On a wall feeler, one servo turns a second one from side to side, and this piece links them. The datum is the middle of the lower servo's horn, 20 mm across, with four M3 threads on a 14 mm circle, one of them at +x. The upper servo lies on its side: its output faces -y, with the horn's face at y = -18 and its axis at x = -8, 16 mm up. Its body, 40.5 × 20.2 mm, is centred on x = -18.25 and runs back from y = -10. Its lugs, with holes 48 × 10 mm apart, have their rear faces at y = -1. It weighs 60 g, carries a light paddle and stalls at 2.1 N m. Two are built each year.

The piece has to join two standard faces at right angles, so I print it solid in PETG on its floor.

The floor is 5 mm thick, with a 24 mm disc round the horn. Screw heads sit in recesses and bear at 2 mm, which keeps them under the servo's body, whose side is 5.9 mm up.

Two posts, 6.7 mm wide and 13 mm deep, stand behind the lugs and take thread-forming screws in 2.3 mm pilot holes. At stall the lugs pull with 2.1 / 0.048 = 44 N. Across the 64 mm² that a post keeps at its pilot hole, that is 0.7 MPa. The lugs pull at the post's front face, 7 mm from the middle of that section, so bending adds 2.3 MPa. Together that is 3 MPa, low enough to load the layers in tension.

The floor bears more, and a stall sets its thickness. The left post's 44 N bends it at the horn's screw at -x, 35 mm away, where the recess leaves a section modulus of 81 mm³: 44 × 35 / 81 = 19 MPa, well below PETG's 45 to 50 MPa. A 3.6 mm floor would keep only 42 mm³ there and reach 37 MPa, too near that strength. The 5 mm floor leaves 0.9 mm under the servo's body.

The right post covers the horn's thread at +x, so three screws hold the bracket instead of four. A 2.5 mm wall in front of the servo's body carries a spare pattern of small holes.

The part in CadQuery (millimetres):

```python
"""Pan bracket. Origin on the pan servo's horn."""

import cadquery as cq

WALL = 2  # floor left under the screw heads
M3_CLEAR = 3.4
PILOT = 2.3
HEAD_CLEAR = 6.2
SERVO_L = 40.5
SERVO_W = 20.2
SERVO_NOSE = 10
SERVO_LUG, SERVO_LUG_L, SERVO_HOLES = 17, 54.5, (48, 10)
SERVO_MID = SERVO_NOSE - SERVO_L / 2
HORN_D = 20
HORN_CIRCLE = 14
PAN_POST = 13
TILT_AT = (-8, -18, 16)
PAN_FLOOR, PAN_FRONT = 5, (-37, -19, -13, 2.5)  # the wall with the spare holes: left, right, face, thickness
SIDES = (-1, 1)

PAN_SCREWS = [(0, HORN_CIRCLE / 2), (-HORN_CIRCLE / 2, 0), (0, -HORN_CIRCLE / 2)]

x, y, z = TILT_AT
floor, (left, right, face, thick) = PAN_FLOOR, PAN_FRONT

# Two posts under the tilt servo's lugs, drawn in the servo's frame
lugs = cq.Workplane("XZ", origin=TILT_AT).workplane(offset=-SERVO_LUG)
inner, outer = SERVO_L / 2 + 0.3, SERVO_LUG_L / 2
posts = (
    lugs.pushPoints([(SERVO_MID + side * (inner + outer) / 2, (SERVO_W / 2 - z) / 2) for side in SIDES])
    .rect(outer - inner, z + SERVO_W / 2)
    .extrude(-PAN_POST)
)
pilots = lugs.center(SERVO_MID, 0).rarray(*SERVO_HOLES, 2, 2).circle(PILOT / 2).extrude(-9)

base = cq.Workplane("XY", origin=(x + SERVO_MID, face, 0)).box(
    SERVO_LUG_L, HORN_D / 2 + 2 - face, floor, centered=(True, False, False)
)
boss = cq.Workplane("XY").circle(HORN_D / 2 + 2).extrude(floor)
front = cq.Workplane("XY", origin=(left, face, 0)).box(right - left, thick, z + SERVO_W / 2, centered=False)

spare_holes = (
    cq.Workplane("XZ", origin=((left + right) / 2, face, z))
    .polarArray((HORN_CIRCLE - 2) / 2, 0, 360, 4)
    .circle(2.5 / 2)
    .moveTo(0, 0)
    .circle(2.5 / 2)
    .extrude(-thick)
)
screws = cq.Workplane("XY").pushPoints(PAN_SCREWS).circle(M3_CLEAR / 2).extrude(floor)
heads = cq.Workplane("XY", origin=(0, 0, WALL)).pushPoints(PAN_SCREWS).circle(HEAD_CLEAR / 2).extrude(z + SERVO_W)

result = (
    base.union(boss)
    .union(front)
    .union(posts)
    .cut(pilots)
    .cut(spare_holes)
    .cut(screws)
    .cut(heads)
)
```
